The robot's battery slides out of a steel tub on a sheet drawer, and this part stops the drawer tipping while it is out. One goes on each tub wall.

Measure from the tub's rear edge and its floor. The walls are 145 mm apart inside. The drawer is 142 mm wide over its two upright lips, which are 2 mm thick and end 22 mm above the floor. The battery between them is 130 mm wide and stands higher than the lips.

The drawer comes out 180 mm. The full height of its lips then ends 143 mm inside the tub, and a ramp runs on to 169 mm. Drawer and battery weigh about 5 kg, with their centre some 25 mm inside the floor's edge; the hand pull is 240 mm outside it. Expect dust and damp, and 400 pieces a year.

At full draw the weight barely holds the drawer down: 50 N x 25 mm against a pull 240 mm out means that under 10 N of hand pressure tips it. Something has to lie over the lips.

Between tub wall and battery there are 7.5 mm. A 5 mm thick bar covers the whole lip and still clears the battery by 2.5 mm. Flat bar of 5 x 10 mm in S235 needs only sawing and welds straight to the steel wall, with the 10 mm side upright for stiffness against the lifting lip. Its underside sits 1 mm above the lips, so the drawer slides freely but cannot tilt far.

The bar is 195 mm long and runs from 8 to 203 mm inside the tub. At full draw the lips' ramped ends, at 169 mm, are therefore still under it.

The model, in build123d:

```python
"""Drawer runner. Keeps the drawer level while it is out.

x = 0 is the bar's rear end, 8 mm inside the tub's rear edge, and x points into the tub. z = 0 is its mid-height, 28 mm above the tub's floor.
"""

from build123d import *

RUNNER, RUNNER_X = (5, 10), (-85, 110)  # flat bar over each lip of the drawer: section, and ends as measured from the drive axle, 93 mm inside the tub's rear edge


def outline(corners):
    """A polygon; a corner's third number rounds it."""
    if sum(a[0] * b[1] - b[0] * a[1] for a, b in zip(corners, [*corners[1:], corners[0]])) < 0:
        corners = corners[::-1]
    with BuildSketch() as sketch:
        Polygon(*[p[:2] for p in corners], align=None)
        for x, y, radius in (p for p in corners if len(p) > 2):
            fillet(sketch.vertices().sort_by_distance((x, y, 0))[0], radius)
    return sketch.sketch


def oblong(x, y, radius=0):
    """The corners of a rectangle between two x and two y."""
    return [(a, b, radius) if radius else (a, b) for a, b in ((x[0], y[0]), (x[1], y[0]), (x[1], y[1]), (x[0], y[1]))]


def centred(length, width, radius=0, at=(0, 0)):
    return oblong((at[0] - length / 2, at[0] + length / 2), (at[1] - width / 2, at[1] + width / 2), radius)


def slab(plane, corners, thickness, mode=Mode.ADD):
    extrude(plane * outline(corners), amount=thickness, dir=plane.z_dir, mode=mode)


with BuildPart() as runner:
    slab(Plane.YZ, centred(*RUNNER), RUNNER_X[1] - RUNNER_X[0])

result = runner.part
```
